- Turns a robot arm's line by 90°, from the elbow's output to the forearm tube, with wires inside.
- Datum: the butt face on the output (z = 0) and its axis; x points along the forearm.
- Output flange: 118 mm rim, bore 102 mm and 12 deep; ten radial M4 screws 7 mm into it, the first 18° from x; a 2 mm dowel at radius 53, on x.
- Forearm tube: axis at z = 51.8, end face at x = 62, seat 77 mm across and 30.5 deep; eight radial M3 screws 5.8 mm from its end, the first 22.5° from z.
- Cap: 110 mm across. Its gasket needs a flat seam through z = 89.8 on the axis, rising 15° toward the forearm.
- Three M3 spacers hold the cap, at radius 45, 60°, 180° and 300°, standing at z = 66.
- Peak moment 150 N·m.
- Damp cleaning outside; 100 a year.

A hollow elbow with two round ends and an open top would be mostly chips if milled from a block. A sand casting with a core gives the form for the price of a pattern, which suits 100 a year. A356 casts well and can be heat treated for the threads.

The barrel tapers from 118 mm at the output to the cap's 110, with walls of about 5 mm, and runs into the forearm's port with a 6 mm blend. Spigots, seam and spacer seats are machined.

The lower spigot is 101.9 mm across and 11.5 long, and is held by its screws. The forearm's is 76.9 mm and 30 long, because the tube is also bonded on: 150,000 / (π x 38.5² x 30) = 1.1 MPa. Bores of 89 and 67 mm let wires and plugs round the corner. Three ribs inside the wall rise to the spacers' seats, with 2 mm of stock for spot-facing.

CAD program (build123d, mm):

```python
"""Elbow corner."""

from functools import cache
from math import cos, dist, radians, sin
from build123d import *

FOREARM_STEP = 127.8  # from the upper tube's centre back to the forearm's
PITCH = {2: 0.4, 3: 0.5, 4: 0.7, 5: 0.8, 6: 1, 8: 1.25}
SPIGOT_PLAY = 0.1
LIP = 1.3  # the output flange's bright rim
SEAM_SLANT = 15
SLIDE_RING, BAND_STRETCH = 1, 0.022
STOCK = 2  # machining stock on the castings
BEARING_LIP = 1
WAVE_SPRING = 1
ROTOR_OVERHANG = 1
STAR_T = 2
PIN_GAP = 1
DISC_T = 1
LINING_T = 0.5
CLUTCH_SPRING = 1.5
CLUTCH_WELL = 1.5
NUT_COLLAR = 1
NUT_WALL = 1.5
CHIP_H, RIDE_HEIGHT, READER_SHIM = 1.3, 0.4, 0.8  # the output reader's shim is chosen from 0 to 1.7, in steps of 0.1, to give the ride height
SINK_ROOM = 12
SINK_T = 4
STANDOFF = 8
BOARD_T = 1.6
COUPLING_DOWEL = (2, 8)
NOSE_L = SINK_T + SINK_ROOM - LINING_T - STAR_T - PIN_GAP


class JointSize:
    """One size of joint. z runs along its axis from the coupling face to the cap; the side port looks along x."""

    def __init__(self, **sizes):
        vars(self).update(sizes)
        self.r, self.port_r, self.plate_r = self.d / 2, self.d / 2 - 1, self.plate_d / 2
        self.band_w, self.band_bore = self.skirt_z - LIP, round(self.skirt_d * (1 - BAND_STRETCH), 1)
        self.front_z = self.skirt_z + SLIDE_RING + 0.2
        self.web_z = self.spigot_l + 0.5
        self.gear_z = self.web_z + self.web
        self.case_z = self.gear_z + self.ring_w
        self.bulkhead_z = self.gear_z + self.gear_l
        self.nose_z = self.gear_z + 1.5
        self.cam_z = self.nose_z + self.gear / 2
        self.motor_z = self.bulkhead_z + BEARING_LIP + self.bearing[2]
        self.stack_z = self.motor_z + 1 + self.winding
        self.rotor_z, self.rotor_l = self.stack_z - ROTOR_OVERHANG, self.stack + 2 * ROTOR_OVERHANG
        self.plate_z = self.stack_z + self.stack + self.winding + 2.5
        self.brake_z = self.plate_z + self.plate_t
        self.well_z = self.brake_z - CLUTCH_WELL
        self.bearing_z = (self.bulkhead_z + BEARING_LIP, self.well_z - BEARING_LIP - WAVE_SPRING - self.bearing[2])
        self.star_z = self.brake_z + LINING_T
        self.lining_z = (self.brake_z, self.star_z + STAR_T)
        self.disc_z = (self.brake_z - DISC_T, self.lining_z[1] + LINING_T)
        self.motor_ring_z = self.disc_z[1] + DISC_T + CLUTCH_SPRING + NUT_COLLAR
        self.sink_z = self.brake_z + SINK_ROOM
        self.deck_z = self.sink_z + SINK_T
        self.lug_z = self.deck_z - NOSE_L
        self.output_ring_z = self.deck_z + READER_SHIM + BOARD_T + CHIP_H + RIDE_HEIGHT
        self.board_z = self.deck_z + STANDOFF
        self.parts_z = self.board_z + BOARD_T
        self.boss_z = self.parts_z + self.pillar
        self.pin_r = self.encoder_d / 2 + 6.5
        self.reader_r, self.rim_r = self.encoder_d / 2 + 5, self.pillar_r - 4.5
        self.lead_r = self.stator_d / 2 - 3.5
        self.journal_d, self.flats, self.clutch_d = self.bearing[0] - 1, self.bearing[0] - 3, self.encoder_d + 2
        self.brake_thread, self.pipe_thread = self.bearing[0] - 2, self.pipe_bearing[0] - 1
        self.spring_bore = self.brake_thread + 2 * NUT_WALL + 0.5
        self.pipe_bore, self.lip_seal_d = self.pipe_bearing[0] - 4, self.shaft_bore + 2


MEDIUM = JointSize(
    name="Medium", d=120, port_z=76, port_x=66, blend=8, seam=49, crown=72, edge=6, skirt_z=12, band_t=4, skirt_d=110,
    pillars=(60, 180, 300), pillar_r=50,
    wall=4.5, spigot_d=102, spigot_l=11.5, port_bore=89, m=4, screws=10, screw_z=7, screw_l=10, web=5, web_screw_l=12,
    gear=25, gear_d=110, gear_l=34, teeth_d=63, ring_d=85, ring_w=10, ring_pcd=77, case_pcd=102, gear_screw_l=35, thread_ring=16, seal_d=110,
    stator_d=85, stack=18, winding=5.5, air_d=63, hub_d=51, bearing=(30, 37, 4), preload=60, shaft_bore=23,
    pipe_bearing=(20, 27, 4), grip=4.7, clutch=180, spring_w=3, plate_d=108, plate_t=3, encoder_d=40, pillar=25, cap_wall=3)
SMALL = JointSize(
    name="Small", d=90, port_z=63.7, port_x=52, blend=10, seam=38, crown=57, edge=5.5, skirt_z=9.5, band_t=2, skirt_d=85,
    pillars=(60, 180, 300), pillar_r=36,
    wall=4, spigot_d=77, spigot_l=9, port_bore=67, m=3, screws=8, screw_z=5.8, screw_l=8, web=4, web_screw_l=10,
    gear=17, gear_d=80, gear_l=26.5, teeth_d=43, ring_d=60, ring_w=6.5, ring_pcd=54, case_pcd=74, gear_screw_l=30, thread_ring=15, seal_d=84,
    stator_d=60, stack=10, winding=4, air_d=43, hub_d=33, bearing=(25, 32, 4), preload=50, shaft_bore=19,
    pipe_bearing=(17, 23, 4), grip=4.7, clutch=85, spring_w=2.2, plate_d=80, plate_t=3.5, encoder_d=32, pillar=18, cap_wall=2.5)


class CORNER:
    """The unpowered elbow corner: it couples to the medium joint, and has a small joint's port."""
    name, r, wall, blend = "Corner", 55, 4.5, 6
    port_z = FOREARM_STEP - MEDIUM.port_z
    port_x, seam, crown, edge = 62, 38, 61, 6
    pillars, pillar_r = (60, 180, 300), 45
    seat_z, spot_d, rib_r, pillar, cap_wall = 66, 10, 4.5, 40, 3
    rib_z, boss_z = seat_z + STOCK, seat_z + pillar


ROOT_L = {MEDIUM: 40, SMALL: 30}
UP = (Align.CENTER, Align.CENTER, Align.MIN)
FLIP = Rot(180, 0, 0)


def polar(r, angle):
    return r * cos(radians(angle)), r * sin(radians(angle))


def spaced(count):
    """Angles of a screw ring."""
    return [(k + 0.5) * 360 / count for k in range(count)]


def around(r, angles, z):
    return [Pos(*polar(r, angle), z) for angle in angles]


def radial(r, angles, z):
    """Places on a cylinder, their z looking outward."""
    return [Rot(0, 0, angle) * Pos(r, 0, z) * Rot(0, 90, 0) for angle in angles]


def chamfered(corners):
    """The points of a half section whose corners are (r, z) or (r, z, chamfer)."""
    points = []
    for k, (r, z, *size) in enumerate(corners):
        for other in (corners[k - 1], corners[(k + 1) % len(corners)]) if size else ():
            share = size[0] / dist((r, z), other[:2])
            points.append((r + (other[0] - r) * share, z + (other[1] - z) * share))
        if not size:
            points.append((r, z))
    return points


def turned(corners):
    with BuildPart() as body:
        with BuildSketch(Plane.XZ):
            with BuildLine():
                Polyline(chamfered(corners), close=True)
            make_face()
        revolve(axis=Axis.Z)
    return body.part


def ring(bore, outside, z, height):
    return turned([(bore / 2, z), (outside / 2, z), (outside / 2, z + height), (bore / 2, z + height)])


def thread_depths(m, engaged, pitch=None):
    """Depth of the thread and of the core hole for a screw that goes in so far."""
    return [engaged + turns * (pitch or PITCH[m]) for turns in (2, 4)]


@cache
def tapped(m, engaged, pitch=None):
    """A blind tapped hole, downward from z = 0."""
    thread, core = thread_depths(m, engaged, pitch)
    r = round(m - (pitch or PITCH[m]), 1) / 2
    return turned([(0, 0), (m / 2, 0), (m / 2, -thread), (r, -thread), (r, -core), (0, -core - 0.6 * r)])


def port(size):
    """The coupling face of a side port, its z looking outward."""
    return Pos(size.port_x, 0, size.port_z) * Rot(0, 90, 0)


def seam(size, lift=0):
    """The slanted plane on which a cap meets its housing."""
    return Plane(Pos(0, 0, size.port_z + size.seam) * Rot(0, -SEAM_SLANT, 0)).offset(lift)


def spigot(size, z=0, length=None):
    """The outer corners of a coupling's spigot, from its root at z to its tip."""
    return [((size.spigot_d - SPIGOT_PLAY) / 2, z), ((size.spigot_d - SPIGOT_PLAY) / 2, z + (length or size.spigot_l), 0.5)]


def coupling_screws(size):
    """The countersunk screws of a coupling lie just under the skirt's surface, hidden by the gap band."""
    return radial(size.skirt_d / 2 - 0.3, spaced(size.screws), size.screw_z)


def spigot_hole(size):
    depth = (size.skirt_d - size.port_bore) / 2 + 0.5
    return ring(0, size.m, -depth, depth)


def coupling_dowel(size):
    """One dowel across the butt faces clocks the output's coupling; the forearm tube has none, and is clocked in its bonding jig."""
    return Pos((size.spigot_d + size.skirt_d) / 4, 0)


def dowel_hole(size):
    """Half of it lies in each side of a coupling."""
    r, depth = COUPLING_DOWEL[0] / 2, COUPLING_DOWEL[1] / 2 + 0.5
    return coupling_dowel(size) * turned([(0, -depth - 0.6 * r), (r, -depth), (r, depth), (0, depth + 0.6 * r)])


@cache
def corner_skin():
    """The corner's tapering barrel and its port, longer than the piece at all three ends."""
    taper = (MEDIUM.port_r - CORNER.r) / (CORNER.port_z + CORNER.seam)
    with BuildPart() as skin:
        with Locations((0, 0, -20)):
            Cone(MEDIUM.port_r + 20 * taper, MEDIUM.port_r - 130 * taper, 150, rotation=(0, 0, 180), align=UP)
        with Locations((0, 0, CORNER.port_z)):
            Cylinder(SMALL.port_r, CORNER.port_x + 30, rotation=(0, 90, 0), align=UP)
        fillet(skin.edges().filter_by(GeomType.BSPLINE), CORNER.blend)
    return skin.part


@cache
def corner_room():
    inner, top = CORNER.r - CORNER.wall, CORNER.port_z + CORNER.crown + 25
    with BuildPart() as room:
        add(turned([(0, -45), (MEDIUM.port_bore / 2, -45), (MEDIUM.port_bore / 2, 3), (MEDIUM.port_r - 5.5, 10), (inner, CORNER.rib_z - 4), (inner, top), (0, top)]))
        with Locations((0, 0, 2)):
            with PolarLocations(CORNER.pillar_r, len(CORNER.pillars), CORNER.pillars[0]):
                Cylinder(CORNER.rib_r, CORNER.rib_z - 2, align=UP, mode=Mode.SUBTRACT)
                Box(15, 2 * CORNER.rib_r, CORNER.rib_z - 2, align=(Align.MIN, Align.CENTER, Align.MIN), mode=Mode.SUBTRACT)
        with Locations(port(CORNER)):
            add(ring(0, SMALL.port_bore, -CORNER.port_x, CORNER.port_x + ROOT_L[SMALL] + 30))
    return room.part


with BuildPart() as corner:
    add(corner_skin())
    split(bisect_by=Plane.XY)
    split(bisect_by=seam(CORNER), keep=Keep.BOTTOM)
    split(bisect_by=Plane(port(CORNER)), keep=Keep.BOTTOM)
    for size, face, length in ((MEDIUM, FLIP, MEDIUM.spigot_l), (SMALL, port(CORNER), ROOT_L[SMALL])):
        with Locations(face):
            add(turned([(0, 0), *spigot(size, 0, length), (0, length)]))
        with Locations([face * place for place in coupling_screws(size)]):
            add(spigot_hole(size), mode=Mode.SUBTRACT)
    add(corner_room(), mode=Mode.SUBTRACT)
    add(dowel_hole(MEDIUM), mode=Mode.SUBTRACT)
    with Locations(around(CORNER.pillar_r, CORNER.pillars, CORNER.seat_z)):
        Cylinder(CORNER.spot_d / 2, STOCK, align=UP, mode=Mode.SUBTRACT)
        add(tapped(3, 6), mode=Mode.SUBTRACT)

result = corner.part
```
